A connector flange is screwed to a cabinet wall and must keep water out of the 18 mm cut-out and the screw holes (IP67, -30 to +55 °C ambient, 100,000 a year). Centred on the cut-out, the flange offers a square recess, 26 mm wide with 2 mm corners and 1.2 mm deep, whose rim comes to rest on the panel. A 16.5 mm boss passes through the middle, and four M4 screws pass through 4.5 mm holes on a 19 mm square.

The rim fixes the final thickness at 1.2 mm, so a 1.5 mm gasket is squeezed by 20% however hard the screws are tightened. A solid sheet would fill the recess with hardly any room for the rubber to go. The side toward the flange is therefore hollowed 0.9 mm deep, leaving a 0.6 mm web and a pattern of narrow beads.

One bead, 0.9 mm wide, follows the outer edge and runs into solid corners round the screw holes. A ring bead runs from Ø19 to Ø20.8, just outside the cut-out, where the panel backs it. The face toward the panel is flat.

The gasket can't stop water that creeps under a screw's head, down the flange's 4.5 mm hole and along the thread. Where the wall's screw holes go right through, the gasket alone therefore misses IP67: each M4 screw needs a rubber-faced sealing washer under its head. Four are packed with every gasket, about 1 mm thick and at most 8 mm across. That size clears the flange's 17.8 mm plug collar by 0.5 mm, and under a 4 mm high cap head it takes up 5 of the 5.4 mm between the flange and the mated plug. Blind threaded holes in the wall need none. The washers are bought parts and the model still lacks them: it holds the gasket alone.

The middle hole is 16 mm, 3% under the boss, so the gasket grips the boss and stays on until the flange is screwed down. A thin collar stiffens that edge. The outline is 25.8 mm square and drops into the recess with 0.1 mm a side. Silicone is compression moulded, parted at the flat face.

The part in build123d (millimetres):

```python
"""Panel gasket."""

from build123d import *

PLAY = 0.1  # a side, where mouldings slide
HUG = 0.97  # bore of a silicone ring over the size of its seat
FLANGE = 28
FLANGE_R = 3
RIM_W = 1
HOLE_D, HOLE_PITCH = 4.5, 19  # ISO 273 clearance for M4; sealing washers under the heads keep water out of these holes
GASKET_T = 1.5
GASKET_WEB, GASKET_BEAD, GASKET_COLLAR = 0.6, 0.9, 0.6  # hollowed underneath, so that the squeezed beads have room
BEAD_BORE = 19
BOSS_D = 16.5

inset = RIM_W + PLAY
with BuildPart() as gasket:
    with BuildSketch():
        RectangleRounded(FLANGE - 2 * inset, FLANGE - 2 * inset, FLANGE_R - inset)
        Circle(HUG * BOSS_D / 2, mode=Mode.SUBTRACT)
        with GridLocations(HOLE_PITCH, HOLE_PITCH, 2, 2):
            Circle(HOLE_D / 2, mode=Mode.SUBTRACT)
    extrude(amount=GASKET_T)
    with BuildSketch():
        Rectangle(FLANGE - 2 * (inset + GASKET_BEAD), HOLE_PITCH)
        Rectangle(HOLE_PITCH, FLANGE - 2 * (inset + GASKET_BEAD))
        Circle(BEAD_BORE / 2 + GASKET_BEAD, mode=Mode.SUBTRACT)
        Circle(BEAD_BORE / 2)
        Circle(HUG * BOSS_D / 2 + GASKET_COLLAR, mode=Mode.SUBTRACT)
        with GridLocations(HOLE_PITCH, HOLE_PITCH, 2, 2):
            Circle(HOLE_D / 2 + GASKET_BEAD, mode=Mode.SUBTRACT)
    extrude(amount=GASKET_T - GASKET_WEB, mode=Mode.SUBTRACT)

result = gasket.part
```
